Please draw the driver's seat for a toy excavator's cab. It is seen through the windows and carries no load beyond a poking finger, which can still reach it through the open windows once the cab is on.

It stands on a flat ABS floor 2 mm thick. Datum is the midpoint between two 3.2 mm holes, which lie 12 mm apart across the cab; y points forward. The floor is flat from y −8 to y +16. Behind that it ramps up, and in front stands the steering console. The cab's side walls are 36 mm to either side. The steering wheel's tilted rim comes back to about y +11, 32 mm above the floor. Nothing may show under the floor. We need 50,000 a year, at the lowest cost you can manage.

Cost and an underside that no window shows point to one hollow ABS moulding with base and backrest together. ABS cements to the ABS floor, so two 3.1 mm pegs are enough. They are 1.9 mm long and end just inside the 2 mm floor.

The base is 24 mm wide and 15 mm long, from y −7 to +8, so it stays on the flat part and leaves space before the console. It is 16 mm high. Hollowing it from below leaves walls of about 1.6 mm, which cool fast and do not sink. Round bosses inside carry the pegs. They are solid, and 4.7 mm thick where they meet the 1.6 mm top, so they will leave two shallow sink marks in the seat's top. At the lowest cost, and behind windows, we accept these.

The backrest rises to 34 mm and thins from 3 mm at its root to 1.7 mm at the top. Its sides draw in by 3° and the base's by 2°. The outside and the hollow thus narrow upward from the foot, the bosses narrow downward by 0.6° to leave the core, and a plain two-part mould opens there.

The model, in FreeCAD:

```python
"""Seat."""

import math
import FreeCAD as App
import Part
from FreeCAD import Vector

WALL = 2
FINE = 0.6
GLUE_GAP = 0.1
PEG = 2.2
SEAT_PEGS = [(-6, -122), (6, -122)]


def tan(degrees):
    return math.tan(math.radians(degrees))


def rect(x0, x1, y0, y1, z, radius=0):
    """A rectangular wire at a height, with rounded corners if a radius is given."""
    if not radius:
        return Part.makePolygon([Vector(x0, y0, z), Vector(x1, y0, z), Vector(x1, y1, z), Vector(x0, y1, z), Vector(x0, y0, z)])
    r = radius
    m = r * (1 - math.sqrt(0.5))
    return Part.Wire([
        Part.LineSegment(Vector(x0 + r, y0, z), Vector(x1 - r, y0, z)).toShape(),
        Part.Arc(Vector(x1 - r, y0, z), Vector(x1 - m, y0 + m, z), Vector(x1, y0 + r, z)).toShape(),
        Part.LineSegment(Vector(x1, y0 + r, z), Vector(x1, y1 - r, z)).toShape(),
        Part.Arc(Vector(x1, y1 - r, z), Vector(x1 - m, y1 - m, z), Vector(x1 - r, y1, z)).toShape(),
        Part.LineSegment(Vector(x1 - r, y1, z), Vector(x0 + r, y1, z)).toShape(),
        Part.Arc(Vector(x0 + r, y1, z), Vector(x0 + m, y1 - m, z), Vector(x0, y1 - r, z)).toShape(),
        Part.LineSegment(Vector(x0, y1 - r, z), Vector(x0, y0 + r, z)).toShape(),
        Part.Arc(Vector(x0, y0 + r, z), Vector(x0 + m, y0 + m, z), Vector(x0 + r, y0, z)).toShape(),
    ])


def pad(x0, x1, y0, y1, start, end, draft, radius=0):
    """The rectangle drawn from one height to another; it narrows on the way."""
    by = (end - start) * tan(draft)
    top_radius = max(radius - by, 0.2) if radius else 0
    return Part.makeLoft([
        rect(x0, x1, y0, y1, start, radius),
        rect(x0 + by, x1 - by, y0 + by, y1 - by, end, top_radius),
    ], True, True)


seat = pad(-12, 12, -7, 8, 0, 16, 2, 3)

profile = [(-6.3, 15), (-6, 34), (-4.3, 34), (-3.3, 15)]
back = Part.Face(Part.makePolygon([Vector(-12, y, z) for y, z in profile + profile[:1]])).extrude(Vector(24, 0, 0))
back = back.makeFillet(0.7, [e for e in back.Edges if e.CenterOfMass.z > 33.9 and e.Length > 20])
back = back.common(pad(-10, 10, -30, 10, 14, 40, 3))

seat = seat.fuse(back).removeSplitter()
seat = seat.cut(pad(-10.4, 10.4, -5.4, 6.4, -0.01, 14.4, 2, 2))

posts = [Part.makeCone((PEG + 2.2) / 2 + 15 * tan(FINE), (PEG + 2.2) / 2, 15, Vector(x, 0, 15), Vector(0, 0, -1)) for x, y in SEAT_PEGS]
pegs = [Part.makeCylinder((PEG + 1 - GLUE_GAP) / 2, WALL - 0.1, Vector(x, 0, 0), Vector(0, 0, -1)) for x, y in SEAT_PEGS]
seat = seat.multiFuse(posts + pegs).removeSplitter()

result = seat
Part.show(result)
```
